Four motor leads, each 1.6 mm thick and laid two on two, pass through a cast wall and mustn't chafe. Please design what goes round them.

Zero is the stator's rear face. The wall's slot has a round top of radius 3.3 centred 6.3 behind it, and flanks that open by 2° to about 7 wide at the stator, which closes the slot. The wall's outside is 28.2 from the shaft's axis, and it is 1.9 to 2.1 thick. Inside, an insulator begins 25.1 from the axis.

A sliding frame on the motor's body must also stop here when it is pushed back by hand. Its inner edge runs 28.6 from the axis. An encoder begins 13 behind the stator. The motor gets hot; the air is clean. We need 10,000 a year.

Silicone stands the heat and is soft enough to strip over its own undercut, so a simple shut mould will do. The neck copies the slot, flanks included, and the stator's face then traps it without glue.

Four 1.6 mm leads laid two on two measure 3.9 across, so the hole is 4.2. Outside is a flange of radius 5, inside a lip of radius 3.6 and 0.7 thick. The groove between them is 2.3 wide over a wall of about 2, so it goes on easily with a little play. The lip ends 25.2 from the axis, just short of the insulator.

The flange is 1.4 thick and reaches 29.6 from the axis, which puts 1 mm in the frame's way. Its outer edges are rounded by 0.6, except at the foot, where the frame lands.

CAD program (FreeCAD, mm):

```python
"""Lead bush. Z points into the motor from the cap's outer face, Y along the shaft."""

import math
import FreeCAD as App
import Part
from FreeCAD import Vector

DRAFT_IN = 2
REAR_L = 13
BUSH_Z = 6.3  # behind the stack
BUSH_FLANGE_R, BUSH_FLANGE_T, BUSH_HOLE = 5, 1.4, 4.2
BUSH_FOOT, BUSH_TAPER = 3.7, 4  # the flange narrows toward the stack
BUSH_NECK_R, BUSH_LIP_R, BUSH_LIP_T = 3.3, 3.6, 0.7
BUSH_WALL = 2.3


def tan(degrees):
    return math.tan(math.radians(degrees))


def turned(point, degrees):
    a = math.radians(degrees)
    return (point[0] * math.cos(a) - point[1] * math.sin(a), point[0] * math.sin(a) + point[1] * math.cos(a))


def bush_outline(radius, z):
    """A U that is open toward the stack, drawn with Y along the shaft; its flanks have the cap's draft."""
    x, y = turned((radius, 0), DRAFT_IN)
    foot = x + (BUSH_Z + y) * tan(DRAFT_IN)
    points = [Vector(-x, BUSH_Z + y, z), Vector(-foot, 0, z), Vector(foot, 0, z), Vector(x, BUSH_Z + y, z)]
    lines = Part.makePolygon(points)
    arc = Part.Arc(points[-1], Vector(0, BUSH_Z + radius, z), points[0]).toShape()
    return Part.Face(Part.Wire(lines.Edges + [arc]))


flange = bush_outline(BUSH_FLANGE_R, -BUSH_FLANGE_T).extrude(Vector(0, 0, BUSH_FLANGE_T))
side = [(BUSH_FOOT, 0), (BUSH_FLANGE_R + 0.2, BUSH_TAPER), (BUSH_FLANGE_R + 0.2, REAR_L)]
corners = [Vector(x, y, -BUSH_FLANGE_T) for x, y in side + [(-x, y) for x, y in reversed(side)]]
taper = Part.Face(Part.makePolygon(corners + corners[:1])).extrude(Vector(0, 0, BUSH_FLANGE_T))
flange = flange.common(taper).removeSplitter().Solids[0]
rim = [
    e for e in flange.Edges
    if abs(e.BoundBox.ZMin + BUSH_FLANGE_T) < 0.001
    and abs(e.BoundBox.ZMax + BUSH_FLANGE_T) < 0.001
    and e.CenterOfMass.y > 0.01
]
flange = flange.makeFillet(0.6, rim)

neck = bush_outline(BUSH_NECK_R, 0).extrude(Vector(0, 0, BUSH_WALL))
lip = bush_outline(BUSH_LIP_R, BUSH_WALL).extrude(Vector(0, 0, BUSH_LIP_T))
hole = Part.makeCylinder(BUSH_HOLE / 2, BUSH_FLANGE_T + BUSH_WALL + BUSH_LIP_T + 2, Vector(0, BUSH_Z, -BUSH_FLANGE_T - 1))

result = flange.fuse(neck).fuse(lip).removeSplitter().cut(hole)
Part.show(result)
```
